One side of a robot's forearm is open for access to the wrist cables and has to be closed against polishing dust (IP50).

Take the wrist's bend axis as datum, with x toward the tool.

- The forearm's side is flat, and nothing inside stands out past it. Its outline is a 44 mm radius about the datum, running back as an 88 mm high band to x = −210. The rim round the opening is 6 mm wide, but round the datum an 80 mm bore with a 0.5 mm chamfer thins it to 4 mm. At the front a 6 mm wide zero notch cuts into it as far as x = 42. The flange of a stub axle fills the bore from 31 mm radius outward, flush with the side; the recesses for its screws break its outer edge.
- M3 threads, 7 mm deep: at x = −190 and −72, each 38 mm above and below the axis, and one at x = 37 on the axis, in the axle's flange.
- A cable gland with an M12 × 1.5 thread, 7 mm long, passes through on the datum and is held by a 4 mm lock nut from inside.
- It carries only the gland and a light cable loop, but gets leaned on.
- It comes off for service. 1,000 a year.

Nothing behind this opening stands proud, so a flat sheet closes it. I laser-cut it from 2 mm 5052 aluminium, tumble the edges smooth and paint it. At 1,000 a year that needs no tool.

The thickness suits the gland: 2 mm of sheet and a 4 mm nut use 6 of its 7 mm of thread. It also leaves 6 mm of an M3 × 8 screw in the forearm.

The outline stays 2 mm inside the forearm's edge, so small errors in the casting don't leave the lid overhanging. Only at the zero notch does it reach the edge, so push the lid back in its holes before tightening the screws. Along the band it still covers 4 mm of the rim, enough for a bead of liquid gasket. Round the front it covers only 2 mm, of which 1.5 mm is flat, so there the bead goes over the joint between the forearm and the axle's flange. Four of the flange's screw recesses break into that joint; past them, keep the bead unbroken on the 1.5 mm flat. Five 3.4 mm holes take the screws, and a 12.3 mm hole on the bend axis takes the gland.

CAD program (FreeCAD, mm):

```python
"""Cable lid."""

import math

import FreeCAD as App
import Part
from FreeCAD import Vector

CLEAR = {3: 3.4, 4: 4.5, 5: 5.5, 6: 6.6, 8: 9, 12: 14}
GEAR5_OUTER = 74
SHEET = 2
FORE_R = 44
FORE_REAR = -210
GLAND_THREAD = (12, 1.5, 7)
CENTRE = [(0, 0)]
SIDE_COVER_SPOTS = [(x, y) for x in (-190, -72) for y in (-38, 38)]
NOSE_SPOT = [(GEAR5_OUTER / 2, 0)]


def disc(d, x, y):
    return Part.Face(Part.Wire(Part.makeCircle(d / 2, Vector(x, y, 0))))


def plate(face, thickness):
    return face.extrude(Vector(0, 0, thickness))


def pierced(face, *openings):
    """A flat with openings, each (spots, diameter)."""
    discs = [disc(d, x, y) for spots, d in openings for x, y in spots]
    return face.cut(discs).Faces[0]


def forearm_side(inset, corner):
    r = FORE_R - inset
    rear = FORE_REAR + inset
    k = corner * (1 - math.sqrt(0.5))
    nose_low, nose_high = Vector(0, -r, 0), Vector(0, r, 0)
    top, rear_high = Vector(rear + corner, r, 0), Vector(rear, r - corner, 0)
    rear_low, bottom = Vector(rear, corner - r, 0), Vector(rear + corner, -r, 0)
    side = [
        Part.Arc(nose_low, Vector(r, 0, 0), nose_high),
        Part.LineSegment(nose_high, top),
        Part.Arc(top, Vector(rear + k, r - k, 0), rear_high),
        Part.LineSegment(rear_high, rear_low),
        Part.Arc(rear_low, Vector(rear + k, k - r, 0), bottom),
        Part.LineSegment(bottom, nose_low),
    ]
    return Part.Face(Part.Wire([curve.toShape() for curve in side]))


def cable_lid_flat():
    return pierced(forearm_side(SHEET, 5), (SIDE_COVER_SPOTS + NOSE_SPOT, CLEAR[3]), (CENTRE, GLAND_THREAD[0] + 0.3))


result = plate(cable_lid_flat(), SHEET)
Part.show(result)
```
